Nine of these segments form the commutator of a small DC motor, so 36,000 are needed a year. They are held in the moulded plastic hub and disc of the rotor. Distances along the axis run rearward from the disc's rear face.

- Two brushes, 2 mm wide and 3 mm along the axis, run at 3.2 mm from the axis, between 2.3 and 5.3 mm.
- A copper wire of 0.22 mm is to be welded to each segment within 1.2 mm of the disc, clear of the brushes.
- A fixed cover with a 7.8 mm hole surrounds the ring of segments.
- The disc is 3.1 mm thick; the shaft inside is 2.988 mm in diameter and must stay insulated.
- Neighbouring segments need at least 0.3 mm between them.
- Speed is 4,000 rpm and current up to 1.1 A. No segment may lift.

At this quantity I want the section to come ready-made. The bar is cut from drawn copper profile that already has its round face, its slanted sides and a dovetail underneath. The sides leave 0.4 mm slits in a ring of nine.

Each bar is 8 mm long, 2.3 mm of it sunk in the disc. The profile's face lies at 6.9 mm diameter. Turning the exposed end down to 6.4 mm makes a track 4.5 mm long for the 3 mm brush, and leaves a riser 1.2 mm long beside the disc for the wire. This cut is made once the bars are moulded in, so the track runs true to the shaft. Copper 0.55 mm thick remains above the plastic's dovetail slot.

The dovetail widens from 0.45 to 0.75 mm toward the axis, which locks the bar against lifting. A bar of about 0.1 g pulls outward with only some 0.05 N at 4,000 rpm. The foot stays 0.8 mm from the shaft.

The part in CadQuery (millimetres):

```python
"""Commutator bar.

Origin: on the shaft's axis, level with the bar's free rear end. z runs forward, and the disc's rear face is at z = 5.7.
"""

import math
import cadquery as cq

BARS, COMMUTATOR_D, BAR_L, BAR_SUNK, BAR_SLIT = 9, 6.4, 8, 2.3, 0.4
RISER_D, RISER_L = 6.9, 1.2
BAR_BACK, DOVETAIL_FOOT, DOVETAIL_NECK, DOVETAIL_W = 2.65, 2.3, 0.45, 0.75
TRACK_L = BAR_L - BAR_SUNK - RISER_L


def polar(radius, angle):
    return radius * math.cos(math.radians(angle)), radius * math.sin(math.radians(angle))


def bar_outline():
    """The drawn section of a commutator bar: a round face at the riser's height, a slit's half on each side and a dovetail below."""
    apex, half = BAR_SLIT / 2 / math.sin(math.pi / BARS), 180 / BARS
    back_y = (BAR_BACK - apex) * math.tan(math.radians(half))
    face_angle = half - math.degrees(math.asin(BAR_SLIT / RISER_D))
    return (
        cq.Workplane("XY")
        .moveTo(DOVETAIL_FOOT, -DOVETAIL_W / 2)
        .lineTo(BAR_BACK, -DOVETAIL_NECK / 2)
        .lineTo(BAR_BACK, -back_y)
        .lineTo(*polar(RISER_D / 2, -face_angle))
        .threePointArc((RISER_D / 2, 0), polar(RISER_D / 2, face_angle))
        .lineTo(BAR_BACK, back_y)
        .lineTo(BAR_BACK, DOVETAIL_NECK / 2)
        .lineTo(DOVETAIL_FOOT, DOVETAIL_W / 2)
        .close()
    )


def bar_blank():
    """The bar as it stands in the mould."""
    return bar_outline().extrude(BAR_L)


track = cq.Workplane("XY").circle(RISER_D).circle(COMMUTATOR_D / 2).extrude(TRACK_L)

result = bar_blank().cut(track)
```
